A robot backs up to its charging station and touches two level electrodes, each 80 mm wide, 25 mm apart from middle to middle. One of these parts meets each electrode.

- Carries 8 A at 29.6 V for hours, with thousands of dockings.
- The robot may stop 15 mm to either side of centre.
- Sits in a plastic holder, in a recess 4 mm deep that follows this part's outline. It must stand at least 6 mm proud of the holder's face.
- Held from behind through the 4 mm recess floor by two M4 x 10 screws, 11 mm to each side of the middle.
- The supply lead ends in an M4 ring lug, 0.8 mm thick, screwed to the middle of the back with an M4 x 6 screw.
- No screw may show or touch the electrode.

The yearly need is 200.

Current and wear set the material: brass conducts well and machines cleanly, and nickel plating keeps the touching face from tarnishing.

The outline is 40 x 14 mm with round ends. On an 80 mm electrode it can sit 20 mm off centre and still touch along its full length. At 25 mm pitch, 14 mm of height leaves 11 mm between the two contacts.

It is 12 mm thick: 4 in the recess and 8 proud. That also gives depth for blind threads from the back. The holding screws reach 6 mm in and the lug's screw 5.2, so threads 7.2 mm deep suit all three, and the drilled holes still end 2.7 mm short of the face. The lug sits straight on the brass, so no current passes through the holding screws.

The front edge is rounded to 2 mm, to slide onto the electrode without catching. Outline and edge are milled from flat bar in one set-up, the threads in a second.

The part in OpenSCAD (millimetres):

```openscad
// Contact.

$fn = 96;

PITCH = 0.7;  // M4
CONTACT_L = 40;
CONTACT_W = 14;
CONTACT_T = 12;
CONTACT_EDGE = 2;
CONTACT_HOLES = [[-11, 0], [11, 0]];
CONTACT_THREAD = 7.2;
CONTACT_TAPS = concat(CONTACT_HOLES, [[0, 0]]);
eps = 0.01;

// Blind tapped holes, each up from the underside, drilled three pitches deeper.
module tapped(places, d, depth) {
    for (place = places)
        translate([place[0], place[1], -eps]) {
            cylinder(d = d, h = depth + eps);
            cylinder(d = d - PITCH, h = depth + 3 * PITCH + eps);
        }
}

// A round post with its top edge filleted.
module rounded_end(r, h, edge) {
    rotate_extrude()
        polygon(concat(
            [[0, 0], [r, 0]],
            [for (i = [0 : 24])
                let (a = 90 * i / 24)
                [r - edge + edge * cos(a), h - edge + edge * sin(a)]],
            [[0, h]]
        ));
}

difference() {
    hull()
        for (side = [-1, 1])
            translate([side * (CONTACT_L - CONTACT_W) / 2, 0, 0])
                rounded_end(CONTACT_W / 2, CONTACT_T, CONTACT_EDGE);
    tapped(CONTACT_TAPS, 4, CONTACT_THREAD);
}
```
